- Needed: 400 a year, two on each pallet truck.
- It stops a wooden pallet at the fork heel and guides it while the forks raise it 100 mm.
- It stands on the truck's rear plate, which reaches 331 mm to each side of the centre line.
- The pallet's outer blocks begin 300 mm from the centre line.
- Above 207 mm from the floor, a painted cover stands 5 mm proud of the plate. The pallet must never touch it.
- Keep at least 15 mm off the floor.
- Load: the truck can push with 2.1 kN, in the worst case all on one strip. Board ends and nails scrape along it.

This is a wear piece with one plain job, so it is sawn from 25 x 12 mm flat bar in S235 and welded to the plate. Twelve millimetres keeps the pallet 7 mm off the cover. Centred 315 mm from the middle, the 25 mm width lies wholly on the block of a centred pallet and leaves 3.5 mm to the plate's edge.

It runs from 20 to 204 mm above the floor, 184 mm long, and ends just under the cover. Both ends are cut at 45° over the full thickness, so a board that rises or sinks past an end slides onto the face and does not hook on it. The flat face is 160 mm long. Even on a patch of 25 x 20 mm, 2.1 kN presses with only 4 MPa, so the wood gives before the steel.

The model, in build123d:

```python
"""Rubbing strip. The origin lies on the plate's face, amid the strip's lower end: 20 mm above the floor and 315 mm from the truck's centre line. y points away from the plate, z up."""

import functools
import math
from build123d import *

SKIRT_LOW = 20
RUB_W = 25
RUB_T = 12
RUB_TOP = 204
RUB_RAMP = 45


def slope(angle):
    return math.tan(math.radians(angle))


def outline(corners, plane=Plane.XY):
    """A face through corners (x, y) or (x, y, radius), with its normal along the plane's."""
    points = [Vector(c[0], c[1]) for c in corners]
    ends, edges = [], []
    for k, corner in enumerate(corners):
        here = points[k]
        back, ahead = (points[k - 1] - here).normalized(), (points[(k + 1) % len(points)] - here).normalized()
        radius, half = corner[2] if len(corner) > 2 else 0, math.radians(back.get_angle(ahead)) / 2
        leg = radius / math.tan(half)
        ends.append((here + back * leg, here + (back + ahead).normalized() * (radius / math.sin(half) - radius) if radius else None, here + ahead * leg))
    for k, (start, middle, end) in enumerate(ends):
        if (ends[k - 1][2] - start).length > 1e-6:
            edges.append(Edge.make_line(ends[k - 1][2], start))
        if middle is not None:
            edges.append(Edge.make_three_point_arc(start, middle, end))
    face = Face(Wire(edges))
    return plane * (face if face.normal_at().Z > 0 else -face)


RUB_L = RUB_TOP - SKIRT_LOW


def ramped_bar(thickness):
    ramp = thickness * slope(RUB_RAMP)
    with BuildPart() as bar:
        extrude(outline([(0, 0), (thickness, ramp), (thickness, RUB_L - ramp), (0, RUB_L)], Plane.YZ), RUB_W / 2, both=True)
    return bar.part


@functools.cache
def make_rubbing_strip():
    return ramped_bar(RUB_T)


result = make_rubbing_strip()
```
